Four screw-clamp poles carry a power supply's 24 V output. This part insulates and guides them. Datum: board face (z), pole row (y, positive toward the wires), row's middle (x); mm.

- Poles at x ±3.175 and ±9.525. Each has a cage 5 × 4.2, top at z 10.86, that rises 4; its guard, 2.2 wide, reaches y 3.5.
- Contact post: 4.8 wide, barbs 5.2, y −4.11 to −2.9, up to z 6; its blade is 2.4 wide.
- Screw: M3, 9.4 long, head 4.6 × 2.4, point at z 9.0. It must stay captive.
- Wires, 18 to 12 AWG, enter at z 3.8 to 7.8.
- Cover inside: y 8.24 and z 18.3. Its openings: 26.8 × 7.6 over the row; 26.2 × 9.2 for wires, centred at z 8.2.
- Back up a cover tab at x −15.5, y −0.5 to 9, while its screw starts; a collar stands 0.85 proud at y 4, z 8.2.
- Tightening: 0.73 N·m.

Cage, contact and screw go in from the board side, so each pole is a pocket open at the bottom. It measures 5.5 × 4.7 mm at its mouth, which leaves the cage 0.25 mm all round there, less higher up because of the draft, and stops it from turning with the screw. The pitch leaves 0.85 mm between pockets.

Flame-retardant PA6 is tough enough for barbs to bite into: the post's seat is 4.9 mm wide against 5.2 mm barbs.

Above each pocket a 4.9 mm bore ends at z 20.2 under a 4.1 mm driver hole. The 4.6 mm head cannot pass. Backed out that far, the screw has only the last 0.06 mm of its point in the cage, too slim there to catch the thread, and turns free. With a bore ending at z 19.86, the whole point and 0.05 mm of full thread would still be in the cage, and turning the screw further would force the housing.

Wire entries taper from 5.5 × 9.4 to 3.4 × 4.6 mm and lead strands into the cage. One slide forms all four. A turret 6.8 mm wide fills the cover's opening, and a rib on one end stands 0.2 to 0.3 mm behind the tab, clear of its collar. The rib's root reaches 0.4 mm into the block at the foot, to x −12.7; the drafts take 0.24 mm of that by the rib's top and leave 0.16 mm. Rooted only to x −12.9, the rib would part from the block above z 11.5, by up to 0.04 mm, a slit too thin to mould.

The model, in build123d:

```python
"""Output housing."""

from build123d import *

WIDTH = 40
WALL = 1.52
COVER_T = 0.76
SIDE = WIDTH / 2 - WALL
PLAY = 0.2
POLE_Y = 2.2
OUT_POLES, OUT_PITCH = 4, 6.35
BLOCK_BACK, BLOCK_FRONT, BLOCK_H, BLOCK_END = 5.6, 7.8, 18, 0.4  # the cover shuts the block in
NOSE_H, BLOCK_WALL = 13.8, 1.2
TURRET_W, TURRET_H, DRIVER_HOLE = 6.8, 4.5, 4.1
FUNNEL_Z, FUNNEL, THROAT_Z, THROAT = 8.2, (5.5, 9.4), 6.2, (3.4, 4.6)
POCKET, POCKET_H = (5.5, 4.7), 15.3  # inside of a pole
CAGE_T = 0.91
CAGE_R = 0.46
CAGE_L = 4.2
CAGE_FLOOR = 3.8
CAGE_TRAVEL = 4
CAGE_ROOF = 2 * CAGE_T + 0.03
GUARD_W = 2.2
GUARD_Y = CAGE_L / 2 + CAGE_R + CAGE_T
CONTACT_T = 1.21
STRIP_L = 5
CONTACT_Y = CAGE_L / 2 - STRIP_L - CONTACT_T / 2  # the contact's post stops the wire
BLADE_TOP = CAGE_FLOOR + CAGE_TRAVEL + CONTACT_T
CAGE_TOP = BLADE_TOP + CAGE_ROOF
BLADE_W = 2.4
POST_H = 6
BARB_W = 5.2
BARB_BITE = 0.15
CLAMP_SCREW_L = 7
CLAMP_HEAD = (4.6, 2.4)
DRAFT = 0.5
BASE = (Align.CENTER, Align.CENTER, Align.MIN)


def span(x0, x1, y0, y1, radius=0, mode=Mode.ADD):
    """A rectangle of the open sketch, by its edges."""
    with Locations(((x0 + x1) / 2, (y0 + y1) / 2)):
        if radius:
            RectangleRounded(abs(x1 - x0), abs(y1 - y0), radius, mode=mode)
        else:
            Rectangle(abs(x1 - x0), abs(y1 - y0), mode=mode)


def block_length(poles, pitch):
    return poles * pitch + 2 * BLOCK_END


def make_funnel():
    """The room of one wire entry."""
    with BuildPart() as funnel:
        for y, z, size in ((BLOCK_FRONT, FUNNEL_Z, FUNNEL), (POCKET[1] / 2 - PLAY, THROAT_Z, THROAT)):
            with BuildSketch(Plane.XZ.offset(-y)):
                with Locations((0, z)):
                    Rectangle(*size)
        loft(ruled=True)
    return funnel.part


def make_pocket():
    """The room of one pole's cage, contact and screw head."""
    back = CONTACT_Y - CONTACT_T / 2
    with BuildPart() as pocket:
        with BuildSketch():
            Rectangle(*POCKET)
        extrude(amount=POCKET_H, taper=DRAFT)
        with BuildSketch():
            span(-BLADE_W / 2 - 3 * PLAY, BLADE_W / 2 + 3 * PLAY, back - PLAY, 0)
        extrude(amount=POCKET_H, taper=DRAFT)
        # seat of the contact's post, whose barbs plough into its sides
        with BuildSketch():
            span(BARB_BITE - BARB_W / 2, BARB_W / 2 - BARB_BITE, back - PLAY / 4, back + CONTACT_T + PLAY / 4)
        extrude(amount=POST_H + PLAY, taper=DRAFT)
        # slot of the cage's wire guard
        with BuildSketch():
            span(-GUARD_W / 2 - 2 * PLAY, GUARD_W / 2 + 2 * PLAY, 0, GUARD_Y + 1.5 * PLAY)
        extrude(amount=THROAT_Z, taper=DRAFT)
        # bore up to the shoulder that stops the screw's head; only 0.06 of its point is still in the cage there, so it turns free
        with BuildSketch():
            Circle(CLAMP_HEAD[0] / 2 + 1.5 * PLAY)
        extrude(amount=CAGE_TOP + CLAMP_SCREW_L + CLAMP_HEAD[1] - 0.06, taper=DRAFT)
        # cored out under the wire entry
        with BuildSketch():
            span(-POCKET[0] / 2, POCKET[0] / 2, GUARD_Y + 1.5 * PLAY + BLOCK_WALL, BLOCK_FRONT - BLOCK_WALL, 0.4)
        extrude(amount=FUNNEL_Z - FUNNEL[1] / 2 - BLOCK_WALL, taper=DRAFT)
    return pocket.part


def make_housing(poles, pitch):
    half = block_length(poles, pitch) / 2
    pocket, funnel = make_pocket(), make_funnel()
    with BuildPart() as housing:
        with BuildSketch():
            span(-half, half, -BLOCK_BACK, BLOCK_FRONT)
        extrude(amount=NOSE_H, taper=DRAFT)
        with BuildSketch():
            span(-half, half, -BLOCK_BACK, POCKET[0] / 2 + BLOCK_WALL)
        extrude(amount=BLOCK_H, taper=DRAFT)
        with BuildSketch(Plane.XY.offset(BLOCK_H)):
            RectangleRounded(2 * (half - PLAY), TURRET_W, 0.5)
        extrude(amount=TURRET_H, taper=DRAFT)
        with GridLocations(pitch, 0, poles, 1):
            add(pocket, mode=Mode.SUBTRACT)
            add(funnel, mode=Mode.SUBTRACT)
            with Locations((0, 0, BLOCK_H)):
                Cone(DRIVER_HOLE / 2, DRIVER_HOLE / 2 + 0.05, TURRET_H, align=BASE, mode=Mode.SUBTRACT)
    return housing.part


block = make_housing(OUT_POLES, OUT_PITCH)
with BuildPart() as housing:
    add(block)
    # rib that backs the cover's top tab while its screw is started; its root is deep enough for both drafts
    with BuildSketch():
        span(POLE_Y - SIDE + COVER_T + PLAY, 2 * PLAY - block_length(OUT_POLES, OUT_PITCH) / 2, -PLAY, BLOCK_WALL)
    extrude(amount=NOSE_H, taper=DRAFT)

result = housing.part
```
